In a spring hinge for eyeglasses, this part turns on the hinge screw and lets a spring pull the temple forward. Datum: the screw's axis; distances run back along the temple.

- Front: a fork with a 1.0 mm slot and a 1.4 mm screw. The fork is 4 mm wide and ends 2.0 mm back.
- A plate with an opening of 2.5 x 1.05 mm lies from 2.0 to 2.3 mm.
- A guide fills the temple's 2.7 mm bore from 2.4 to 6.3 mm, with a 1.0 mm high slot. Its last 0.8 mm has an opening of only 1.2 x 1.0 mm.
- A vertical 1.2 mm pin crosses at 3.7 mm. The temple moves 0.45 mm back from rest, where the pin must stop it, and needs 0.2 mm of freedom forward.
- The spring, 2.55 mm outside and 1.55 mm inside, works between 6.3 and 13.3 mm with up to 17 N. The bore ends at 14.3 mm.
- Plate, guide and spring go on from the rear.
- Loads: 116 N pull at the stop; 67 N mm up or down at the pin.
- Greased. 60,000 a year.

Everything has to pass through a 1.0 mm slot, so the part is flat, 0.95 mm thick. A 3.6 mm eye with a 1.45 mm hole turns on the screw. Behind it a 2.4 mm tongue has a 1.3 x 1.9 mm window for the pin, whose rear end stops the stroke.

Beside the window two legs of 0.55 mm remain. The pull gives 116 / 1.045 = 111 MPa there, but bending gives up to 67 / 0.165 = 406 MPa, too much for soft stainless steel. I therefore use 420, hardened right through and tempered, with a yield of about 1,200 MPa.

A rod of 1.1 x 0.95 mm carries the spring. It ends in a head 2.15 mm across and 0.5 mm thick, which reaches past the middle of the spring's wire and clears the bore. Such a head couldn't pass the guide, so it is upset once the other parts are on, and the rod's end is left soft for that. Metal injection moulding suits so small a shape at 60,000 a year. The hole is drilled and both faces are ground.

The model, in CadQuery:

```python
"""Hinge slider. The rod's end is upset to a head once plate, guide and spring are on."""

from math import cos, radians, sin
import cadquery as cq

FLEX = 15
HINGE_W = 4
SLOT_H = 1
CLEAR_D = 1.45
PLAY = 0.05
PLATE_T = 0.3
FACE = -HINGE_W / 2
CASE_FACE = FACE - PLATE_T
STROKE, SET_BACK = -FACE * (cos(radians(FLEX)) + sin(radians(FLEX)) - 1), 0.2  # the slider's way out and in
EYE_D, TONGUE_W, WINDOW_W, ROD_W, ROD_HEAD_D, ROD_HEAD_H = 3.6, 2.4, 1.3, 1.1, 2.15, 0.5  # slider
SLIDER_T = SLOT_H - PLAY
GUIDE_TO = CASE_FACE - 4
GUIDE_WEB = 0.8
PIN_D = 1.2
PIN_X = CASE_FACE - 1.4
SPRING_L = 7
SPRING_END = GUIDE_TO - SPRING_L


def slider_blank(rod_end, thickness=SLIDER_T):
    """An eye, a tongue with a window for the pin, and the spring's rod."""
    eye_end = FACE + SET_BACK
    tongue_end = GUIDE_TO + GUIDE_WEB + SET_BACK
    return (
        cq.Workplane("XY")
        .moveTo(0, -EYE_D / 2)
        .threePointArc((EYE_D / 2, 0), (0, EYE_D / 2))
        .lineTo(eye_end, EYE_D / 2)
        .lineTo(eye_end, TONGUE_W / 2)
        .lineTo(tongue_end, TONGUE_W / 2)
        .lineTo(tongue_end, ROD_W / 2)
        .lineTo(rod_end, ROD_W / 2)
        .lineTo(rod_end, -ROD_W / 2)
        .lineTo(tongue_end, -ROD_W / 2)
        .lineTo(tongue_end, -TONGUE_W / 2)
        .lineTo(eye_end, -TONGUE_W / 2)
        .lineTo(eye_end, -EYE_D / 2)
        .close()
        .moveTo(PIN_X + (SET_BACK + PLAY - STROKE) / 2, 0)
        .slot2D(PIN_D + SET_BACK + PLAY + STROKE, WINDOW_W)
        .extrude(thickness / 2, both=True)
    )


blank = slider_blank(SPRING_END)
head = cq.Workplane("YZ", origin=(SPRING_END, 0, 0)).circle(ROD_HEAD_D / 2).extrude(-ROD_HEAD_H)

result = blank.faces(">Z").workplane(origin=(0, 0, 0)).hole(CLEAR_D).union(head)
```
